The top shell is what customers see first on this small quadcopter. It has to catch the eye in our shop's pictures, and it is scuffed in every crash. Datum: craft's centre at ground level, nose -y, mm.

- It closes on the body at z 29, from nose (y -61.7) to tail (y 51). At both ends the body's own wall rises higher, over a width of 15.6 and to about z 31.3 in the middle; leave the shell open there, with its roof over that wall.
- Five 1.7 x 7 screws come from below. Heads seat at z 19.6 for (±7.3, -46) and (0, 41.5), where the frame's top is z 21.4. For (±20.5, 0) they seat at z 24, under cups of 3.65 bore with their floor at z 24.9.
- Battery leads beneath reach z 33 at y -15 to -10.
- A power button, 14.15 x 1.95, rises through the top at (0, 30). Its flange, 16.1 x 3.9, has its top at z 31.5 and needs 0.3 of free rise.
- Motor leads rise inside the body near x ±11, and warm-air slots lie in the deck out to x ±25; cover them, but let the air out.
- Four propeller cages stand beside it about (±46, ±39), with rings 31.7 in radius and up to z 36. Keep clear of them.
- Nothing above z 40. 60,000 a year.

ABS takes a bright, even colour and holds screw threads firmly, so the shell is moulded in it, with a roof of about 1 mm.

The ridge peaks at about z 35.8, which clears the battery leads and stays well under the limit. Facets fall from the ridge to steeper flanks. Two stepped shoulders reach out to x ±32 over the leads and air slots, and their hollow is open at the tips, so warm air leaves there.

Five bosses, 3.4 mm across at the tip, reach down to the frame. The screws get about 5 mm of boss at nose and tail and 6 mm at the shoulders, including their points. The shoulder bosses stand in the frame's cups and so locate the shell.

In a high gloss each boss would show from above as a sink mark: its wall is about 1.1 mm thick, under a roof of 1 mm, where some 0.6 mm is the most that stays hidden. Screw holes that stopped only 0.3 to 0.7 mm short of the roof would make it worse, for each boss would then have a solid root about 3.5 mm across. So the holes run up to the roof's underside; where it slopes, their flat ends still leave at least 0.7 mm of roof. The screws need the wall, so the top also has a fine spark-eroded texture, about Ra 1.6, and no polish. It hides scuffs better too.

Around the button the slot is 14.5 x 2.3 mm, in a collar that ends at z 31.8. That face stops the flange after its 0.3 mm of rise, and a lead-in helps the shell find the button as it closes.

CAD program (FreeCAD, mm):

```python
"""Canopy. The red shell. Five bosses take its screws, and a collar with a lead-in surrounds the power button and stops its flange.
The top has a fine spark-eroded texture, about Ra 1.6, which hides the bosses' sink marks."""

import math
import FreeCAD as App
import Part
from FreeCAD import Vector

WALL = 0.9
DRAFT = 1
LEAN = math.tan(math.radians(DRAFT))
DECK_Z = 29
HULL_HALF, END_HALF = 15.7, 8.8
NOSE_Y, NOSE_CORNER_Y, TAIL_Y, TAIL_CORNER_Y = -61.7, -58.5, 51, 48
BELLY_Z = 2.5
CREASE_Z = 12.5
SEAM_Z = 20.5
TUCK = 1.7
FLOOR_Z = SEAM_Z + WALL
ROOF = [(-63, 32.3, 9.5, 29.4), (-44, 33.8, 6.9, 32.1), (-25, 35, 5.6, 33.9), (-5, 35.7, 5.2, 34.8),
        (14, 35.7, 5.5, 34.6), (33, 34.6, 6.9, 33), (52, 32.4, 9.4, 29.8)]
ROOF_T, FLANK_SLOPE = 1, 0.44
WING = [(6, -29, 26, 32.8), (17, -19, 17, 33.8), (24, -12.2, 11, 32.5), (32, -7.2, 7, 31.5)]
WING_EDGE_Z = 30.3
SLOT_Y = 30
SLOT_L = 14.5
SLOT_W = 2.3
COLLAR_Z = 31.8
PILOT_D = 1.3
BOSS_D = 3.4
CUP_Z = 24
NOSE_SCREWS, TAIL_SCREW = [(side * 7.3, -46) for side in (-1, 1)], (0, 41.5)
BODY_SCREWS = [*NOSE_SCREWS, TAIL_SCREW]
WING_SCREWS = [(side * 20.5, 0) for side in (-1, 1)]


def posts(places, d, tip, root, draft=DRAFT):
    """Round bosses or core pins, d across at the tip and growing toward the root."""
    radii = [d / 2 + abs(tip - root) * math.tan(math.radians(draft)), d / 2]
    if tip < root:
        radii.reverse()
    return [Part.makeCone(radii[0], radii[1], abs(tip - root), Vector(x, y, min(tip, root))) for x, y in places]


def pilots(places, floor_z, mouth):
    """Blind holes for the screws, with a lead-in."""
    way = math.copysign(1, mouth - floor_z)
    return (posts(places, PILOT_D, floor_z, mouth, 0.5)
            + posts(places, PILOT_D, mouth - 0.3 * way, mouth + 0.1 * way, 40))


def slot(length, width, z, height, taper):
    """A slot along Y for the power button, narrowing upward by the taper."""
    reach = (length - width) / 2
    low, high = SLOT_Y - reach, SLOT_Y + reach
    sections = []
    for level, r in ((z, width / 2), (z + height, width / 2 - height * math.tan(math.radians(taper)))):
        sections.append(Part.Wire([
            Part.Arc(Vector(r, high, level), Vector(0, high + r, level), Vector(-r, high, level)).toShape(),
            Part.LineSegment(Vector(-r, high, level), Vector(-r, low, level)).toShape(),
            Part.Arc(Vector(-r, low, level), Vector(0, low - r, level), Vector(r, low, level)).toShape(),
            Part.LineSegment(Vector(r, low, level), Vector(r, high, level)).toShape(),
        ]))
    return Part.makeLoft(sections, True, True)


def hull_end(waist, corner, tip, r=0.8):
    """The edges of one end of the hull, from waist to waist, with its three corners rounded."""
    # The side's arc is square to the X axis at the waist
    middle = Vector((waist.x ** 2 - corner.x ** 2 - corner.y ** 2) / (2 * (waist.x - corner.x)), 0, waist.z)
    radius = abs(waist.x - middle.x)
    along = (tip - corner).normalize()
    inward = Vector(math.copysign(along.y, -waist.x), math.copysign(along.x, -tip.y), 0)

    # Rounding between the arc and the V
    offset = corner + inward * r - middle
    dot = offset.dot(along)
    t = -dot - math.sqrt(dot ** 2 - offset.dot(offset) + (radius - r) ** 2)
    centre = corner + along * t + inward * r
    start = middle + (centre - middle) * (radius / (radius - r))
    bend = centre + (corner - centre).normalize() * r
    end = centre - inward * r
    bow = middle + ((waist + start) * 0.5 - middle).normalize() * radius

    # Rounding at the point of the V
    tip_centre = tip + Vector(0, r / inward.y, 0)
    tip_start = tip_centre - inward * r
    tip_bend = tip_centre + Vector(0, math.copysign(r, tip.y), 0)

    def flip(p):
        return Vector(-p.x, p.y, p.z)

    return [
        Part.Arc(waist, bow, start).toShape(),
        Part.Arc(start, bend, end).toShape(),
        Part.LineSegment(end, tip_start).toShape(),
        Part.Arc(tip_start, tip_bend, flip(tip_start)).toShape(),
        Part.LineSegment(flip(tip_start), flip(end)).toShape(),
        Part.Arc(flip(end), flip(bend), flip(start)).toShape(),
        Part.Arc(flip(start), flip(bow), flip(waist)).toShape(),
    ]


def hull_plan(z, inset):
    """Two arcs a side, and a V at the nose and at the tail."""
    waist, end = HULL_HALF - inset, END_HALF - 0.85 * inset
    nose = Vector(end, NOSE_CORNER_Y + 0.75 * inset, z)
    tail = Vector(-end, TAIL_CORNER_Y - 0.75 * inset, z)
    return Part.Wire(hull_end(Vector(waist, 0, z), nose, Vector(0, NOSE_Y + 1.07 * inset, z))
                     + hull_end(Vector(-waist, 0, z), tail, Vector(0, TAIL_Y - 1.07 * inset, z)))


def skin(inset=0.0):
    """The body's sides: drafted above the crease, tucked in below it."""
    levels = [(BELLY_Z - 1, TUCK), (CREASE_Z, (DECK_Z - CREASE_Z) * LEAN), (DECK_Z + 8, -8 * LEAN)]
    return Part.makeLoft([hull_plan(z, inset + lean) for z, lean in levels], True, True)


def roof(drop=0.0):
    """All under the canopy's ridge, its two top facets and its two flanks."""
    sections = []
    for y, ridge, crease_x, crease_z in ROOF:
        half = [(crease_x, crease_z - drop), (20, crease_z - drop - FLANK_SLOPE * (20 - crease_x)), (20, 0)]
        points = [(0, ridge - drop), *[(-x, z) for x, z in half], *half[::-1], (0, ridge - drop)]
        sections.append(Part.makePolygon([Vector(x, y, z) for x, z in points]))
    return Part.makeLoft(sections, True, False, False, 8)


def wings(drop=0.0):
    """The canopy's two shoulders, each in three steps. With a drop: the room under them."""
    rows = [*WING[:-1], (WING[-1][0] + 0.3 * drop, *WING[-1][1:])]
    sections = []
    for x, front, rear, crown in rows:
        front, rear, edge, foot = front + 1.3 * drop, rear - 1.3 * drop, WING_EDGE_Z - 0.8 * drop, DECK_Z - 2 - drop
        pull = edge + (crown - drop - edge) / 0.75
        top = Part.BezierCurve()
        top.setPoles([Vector(x, front, edge), Vector(x, front + 0.45 * (rear - front), pull),
                      Vector(x, rear - 0.18 * (rear - front), pull), Vector(x, rear, edge)])
        points = [Vector(x, rear, edge), Vector(x, rear + 0.1, foot), Vector(x, front - 0.1, foot), Vector(x, front, edge)]
        sides = [Part.LineSegment(a, b).toShape() for a, b in zip(points, points[1:])]
        sections.append(Part.Wire([top.toShape(), *sides]))
    wing = Part.makeLoft(sections, True, True)
    return [wing, wing.mirror(Vector(0, 0, 0), Vector(1, 0, 0))]


def canopy_room(drop):
    """The hollow under the canopy, open at the nose, the tail and the shoulders' tips."""
    half = END_HALF - WALL * drop
    passage = Part.makeBox(2 * half, TAIL_Y + 0.6 - (NOSE_Y - 1), 11, Vector(-half, NOSE_Y - 1, DECK_Z - 3))
    room = skin(WALL * drop).fuse(passage).common(roof(drop))
    return room.multiFuse(wings(drop))


collar = slot(SLOT_L + 2 * WALL, SLOT_W + 2 * WALL, COLLAR_Z, 5, -DRAFT)
fittings = collar.multiFuse(posts(BODY_SCREWS, BOSS_D, FLOOR_Z, DECK_Z + 7, 0.5))
fittings = fittings.common(roof(ROOF_T / 2))
fittings = fittings.multiFuse(posts(WING_SCREWS, BOSS_D, CUP_Z + WALL, DECK_Z + 3.5, 0.5))

canopy = Part.makeLoft([hull_plan(DECK_Z - 1, -0.05), hull_plan(DECK_Z + 8, 9 * LEAN - 0.05)], True, True)
canopy = canopy.common(roof())
canopy = canopy.multiFuse(wings())
canopy = canopy.common(Part.makeBox(100, 160, 20, Vector(-50, -80, DECK_Z)))
canopy = canopy.cut(canopy_room(ROOF_T))
canopy = canopy.fuse(fittings).removeSplitter()
# The screw holes end at the roof's underside, so that no boss has a solid root
for pin in (pilots(NOSE_SCREWS, DECK_Z + 1.7, FLOOR_Z)
            + pilots([TAIL_SCREW], DECK_Z + 3.7, FLOOR_Z)
            + pilots(WING_SCREWS, DECK_Z + 3.1, CUP_Z + WALL)):
    canopy = canopy.cut(pin)
canopy = canopy.cut(slot(SLOT_L, SLOT_W, COLLAR_Z - 1, 6, -0.5))
canopy = canopy.cut(slot(SLOT_L + 0.8, SLOT_W + 0.8, COLLAR_Z, 1, 30))

result = canopy
Part.show(result)
```
